- Drives a mower knife from the ball at a rocker's tip.
- Datum: the ball's centre at mid stroke. Ball 18 mm, on a 12 mm neck that leaves it to the rear, rising at 30°. The neck thickens from 13 mm off the ball's centre, measured along the neck, and swings 3.8° to either side as the knife travels 21 mm each way.
- The knife's carrier is a flat steel strip, 25 mm wide, with its top 35.1 mm below the ball. The ball lies 2.5 mm behind the strip's middle.
- Rocker and knife swing on different arcs, so the ball also slides 1.1 mm along a line that rises forward at 18.4°.
- Load: 1,500 N along the knife, reversing 17 times a second.
- Room along the knife, after its travel: 20 mm inward and 25 mm outward; only a grease fitting may stand further out.
- Grit and wet grass; greased every shift from the outer end.
- The head must come off for service.
- 10 a year.

The ball has to slide as well as turn, so its seat is a straight 18 mm bore, tilted by the given 18.4°. It is open at both ends, and the head slides onto the ball from the front. A 16 mm slot in the top lets the neck through but is too narrow for the 18 mm ball. At the ends of the stroke, turned by 3.8°, the neck reaches 7.0 mm from the middle at the block's rear face: a 14 mm slot would leave it no gap, and at speed the knives swing further. This one leaves 1 mm on either side.

The block is 39 mm long, 16 inward and 23 outward, and 25 mm deep like the strip. The thinner wall beside the bore is 7 mm, and 1,500 N bend it to about 70 MPa. Two M8 threads in the base, 20 mm apart, hold it from below; tipping loads the worse one with about 1.7 kN.

An M6 thread in the outer end takes a grease nipple, and a 3 mm way leads into the bore.

The outline is laser-cut from 42CrMo4 plate, then bored on an angle plate. Hardening round the bore resists the grit, while the base stays tough for its threads.

The part in CadQuery (millimetres):

```python
"""Bottom knife head. The origin lies on top of the strip (the doubler), 35.1 below the ball's centre; x points outward, y up and z forward."""

import math
import cadquery as cq

PITCH = {3: 0.5, 4: 0.7, 5: 0.8, 6: 1, 8: 1.25, 10: 1.5, 12: 1.75}
DRILL_POINT = 0.3  # height of a 118 degree point, in diameters
ROD_Z = 371  # height of the line through the push rods' outer joints
ARM_SLOPE = 30
PIVOT_Y, TIP_Y = -226, -543
ROCKER_TOP = -22
ROCKER_T = 32
STUD_BALL = 18
CUT_Z, KNIFE_GAP = 40, 0.04  # the top arms press the knives together; they are drawn with an oil film between
KNIFE_Y, BACK_W, BACK_T = -1206, 20, 6
SECTION_T = 2.5
CARRIER_AHEAD = 26
GUIDE_Y = -1098
GUIDE_L = GUIDE_Y - KNIFE_Y + CARRIER_AHEAD
HEAD_OUTER, HEAD_INNER = 23, 16  # from the ball; the bottom head clears the shoe and the top knife's free end when the knives swing beyond their stroke at speed
HEAD_SCREW_XS = (12, -8)  # outward from the bottom head's ball
HEAD_CHEEK, HEAD_SLOT, HEAD_SLOT_DEPTH = 9, 16, 7  # the slot clears the neck at the ends of the stroke, and still holds the ball
TAIL_W = 25
NIPPLE_AHEAD, NIPPLE_DROP, NIPPLE_THREAD, GREASE_WAY = 6, 2, 8, 3  # from the ball's middle
UP = (0, 0, 1)
FRONT = (0, -1, 0)


def sin(degrees):
    return math.sin(math.radians(degrees))


def cos(degrees):
    return math.cos(math.radians(degrees))


def tapped(d, depth):
    """A blind tapped hole, down from z = 0: the thread, three pitches of tap drill, and its point."""
    core, floor = round(d - PITCH[d] + 0.01, 1), depth + 3 * PITCH[d]
    return (
        cq.Workplane("XZ")
        .polyline([
            (0, 0),
            (d / 2, 0),
            (d / 2, -depth),
            (core / 2, -depth),
            (core / 2, -floor),
            (0, -floor - DRILL_POINT * core),
        ])
        .close()
        .revolve(360, (0, 0), (0, 1))
        .val()
    )


TIP_ARM = PIVOT_Y - TIP_Y
TIP_Z = ROD_Z + TIP_Y * sin(ARM_SLOPE) + (ROCKER_TOP - ROCKER_T / 2) * cos(ARM_SLOPE)
BALL_WAY = cq.Vector(0, cos(ARM_SLOPE) / TIP_ARM - 1 / GUIDE_L, sin(ARM_SLOPE) / TIP_ARM).normalized()  # rocker and knife swing on different arcs: the ball slides 1 mm this way in the head
BORE_TILT = math.degrees(math.asin(BALL_WAY.z))
HEAD_SEAT = CUT_Z - (KNIFE_GAP / 2 + SECTION_T + BACK_T)  # on the doubler
TAIL_AHEAD = (TAIL_W - BACK_W) / 2
BALL_HEIGHT = TIP_Z - HEAD_SEAT
TOP = BALL_HEIGHT + HEAD_CHEEK

NIPPLE = cq.Plane((HEAD_OUTER, BALL_HEIGHT - NIPPLE_DROP, NIPPLE_AHEAD), UP, (1, 0, 0))
BORE = cq.Plane((0, BALL_HEIGHT, 0), (1, 0, 0), (0, sin(BORE_TILT), cos(BORE_TILT)))

head = (
    cq.Workplane("XY")
    .box(HEAD_OUTER + HEAD_INNER, TOP, TAIL_W, centered=False)
    .translate((-HEAD_INNER, 0, -BACK_W / 2))
    .edges("|Z and >Y")
    .fillet(4)
)
head = head.cut(cq.Workplane(BORE).circle(STUD_BALL / 2).extrude(2 * TAIL_W, both=True))

# for the ball's neck
head = head.cut(cq.Workplane("XY").box(HEAD_SLOT, 2 * HEAD_SLOT_DEPTH, 2 * TAIL_W).translate((0, TOP, 0)))

head = head.cut(tapped(6, NIPPLE_THREAD).moved(cq.Location(NIPPLE)))
head = head.cut(cq.Workplane(NIPPLE).circle(GREASE_WAY / 2).extrude(-HEAD_OUTER))

for x in HEAD_SCREW_XS:
    screw = cq.Plane((x, 0, TAIL_AHEAD), (1, 0, 0), FRONT)
    head = head.cut(tapped(8, 15).moved(cq.Location(screw)))

result = head
```
